After scoring, a tile is snapped by pressing on both sides of the score at once. This foot does the pressing. It hangs from a tile cutter's lever; sizes are from its hinge axis.

- Hinge: a 6 mm spring pin, 30 mm long, through a lug 16 mm wide. The pin must grip the foot and turn in the lug.
- Two hard plastic pads, 42 x 17.5 x 6 mm, are glued below. Tile meets them 37 to 39 mm under the hinge.
- Nothing may touch the score, yet offcuts a few centimetres wide must be reached.
- Landing up to 16 degrees forward of upright, the foot must right itself.
- A magnet, 6 x 3 mm, sits in the front face, 19 mm below the hinge.
- Swung up, its sides must strike the carriage, 17 to 54 mm from the middle.
- Load: 5.9 kN, shared by both pads.
- 4,000 a year.

Each side carries 2.95 kN at the middle of its pad, 32 mm out. I make the foot an open truss, 132 mm wide and 12 mm thick, to save weight on the lever. Its bars are estimated at 370 MPa, still to be tested. That is twice what a cast aluminium such as A356-T6 can take, so it is investment-cast 42CrMo4, hardened and tempered. All windows run straight through, so the wax pattern leaves a simple die.

The pads' seats start 11 mm from the score and fall outward by 2 degrees, with a notch between them. Heels reach 11.5 mm behind the hinge line, and atan(11.5 / 38.7) = 16.5 degrees is the lean from which the load still pushes the foot upright. Pad pressure is 4 MPa.

Two ears, 5 mm thick and 17 mm apart, straddle the lug with 0.5 mm on each side. Their 6 mm holes hold the spring pin. The wings reach past the carriage's sliders and so strike them.

CAD program (FreeCAD, mm):

```python
"""Breaker foot. The hinge is the x axis; the magnet faces +z."""

from math import radians, tan

import FreeCAD as App
import Part
from FreeCAD import Vector

HINGE_D = 6
FOOT_T, FOOT_DROP, WING_X, EAR_X, EAR_T, EAR_R = 12, 31.3, 66, 11, 5, 7
WING_TOP = [(WING_X, -23.5), (48, -17.5), (27, -15), (EAR_X, -14)]
NOTCH = [(0, -25.5), (5.5, -29.5)]  # over the score
TRUSS = [[(14, -17.5), (14.5, -26.5), (26.5, -18.3)], [(17.5, -28), (40, -28.5), (30.5, -19)], [(35.5, -19.5), (44.5, -28), (47, -21)], [(50, -25), (61, -30), (63.5, -26.5), (52, -22)]]
FOOT_VEE, FOOT_HEEL, HEEL_T = 2, 5.5, 3  # the wings fall outward by 2 degrees; heels behind them set the foot upright
FOOT_PAD_L = 42
FOOT_PAD_W = FOOT_T + FOOT_HEEL
MAGNET_D, MAGNET_T, MAGNET_DROP, MAGNET_BOSS = 6, 3, 19, 11


def slope(degrees):
    return tan(radians(degrees))


def both(points):
    """A half outline, followed by its mirror image on the way back."""
    return [*points, *((-x, y) for x, y in reversed(points) if x)]


def prism(points):
    """A closed outline, extruded through the thickness of the foot."""
    corners = [Vector(x, y, -FOOT_T / 2) for x, y in points]
    return Part.Face(Part.makePolygon(corners + corners[:1])).extrude(Vector(0, 0, FOOT_T))


def upright_edges(shape):
    """The straight edges along z."""
    return [e for e in shape.Edges if isinstance(e.Curve, Part.Line) and abs(e.Curve.Direction.z) > 0.9999]


def mirrored(shape):
    return shape.mirror(Vector(0, 0, 0), Vector(1, 0, 0))


FOOT_SOLE = App.Placement(Vector(EAR_X, -FOOT_DROP, 0), App.Rotation(Vector(0, 0, 1), -FOOT_VEE)) * App.Placement(
    Vector(FOOT_PAD_L / 2, 0, -FOOT_HEEL / 2), App.Rotation()
)  # the middle of one pad's seat
machined = True

tip = (WING_X, -FOOT_DROP - (WING_X - EAR_X) * slope(FOOT_VEE))
foot = prism(both([*NOTCH, (EAR_X, -FOOT_DROP), tip, *WING_TOP]))
foot = foot.makeFillet(4, [e for e in upright_edges(foot) if abs(e.CenterOfMass.x) > 40])
foot = foot.makeFillet(7, [e for e in upright_edges(foot) if abs(e.CenterOfMass.x) < 1])

windows = [prism(cell) for cell in TRUSS]
windows.append(Part.makeBox(3.4, 7, FOOT_T, Vector(7 - 3.4 / 2, -MAGNET_DROP - 1.5 - 7 / 2, -FOOT_T / 2)))
for window in windows:
    window = window.makeFillet(1, upright_edges(window))
    foot = foot.cut(window).cut(mirrored(window))

boss = Part.makeCylinder(MAGNET_BOSS / 2, FOOT_T, Vector(0, -MAGNET_DROP, -FOOT_T / 2))
foot = foot.fuse(boss).removeSplitter()

heel_corners = [
    FOOT_SOLE.multVec(Vector(x, y, -FOOT_PAD_W / 2))
    for x, y in [(-FOOT_PAD_L / 2, 0), (FOOT_PAD_L / 2, 0), (FOOT_PAD_L / 2, HEEL_T), (-FOOT_PAD_L / 2, HEEL_T)]
]
heel = Part.Face(Part.makePolygon(heel_corners + heel_corners[:1])).extrude(Vector(0, 0, FOOT_PAD_W))
ear_drop = -WING_TOP[-1][1] + 1
ear = Part.makeCylinder(EAR_R, EAR_T, Vector(EAR_X - EAR_T / 2, 0, 0), Vector(1, 0, 0))
ear = ear.fuse(
    Part.makeBox(EAR_T, ear_drop, FOOT_T, Vector(EAR_X - EAR_T / 2, -ear_drop, -FOOT_T / 2))
).removeSplitter()
for feature in (heel, ear):
    foot = foot.fuse(feature).fuse(mirrored(feature)).removeSplitter()

foot = foot.makeFillet(
    1.5,
    [
        e
        for e in upright_edges(foot)
        if abs(abs(e.CenterOfMass.x) - EAR_X) < EAR_T and abs(e.CenterOfMass.y - WING_TOP[-1][1]) < 0.5
    ],
)
foot = foot.cut(
    Part.makeCylinder(MAGNET_D / 2 + 0.1, MAGNET_T, Vector(0, -MAGNET_DROP, FOOT_T / 2 - MAGNET_T))
)
if machined:
    foot = foot.cut(Part.makeCylinder(HINGE_D / 2, 2 * WING_X, Vector(-WING_X, 0, 0), Vector(1, 0, 0)))

result = foot.removeSplitter()
Part.show(result)
```
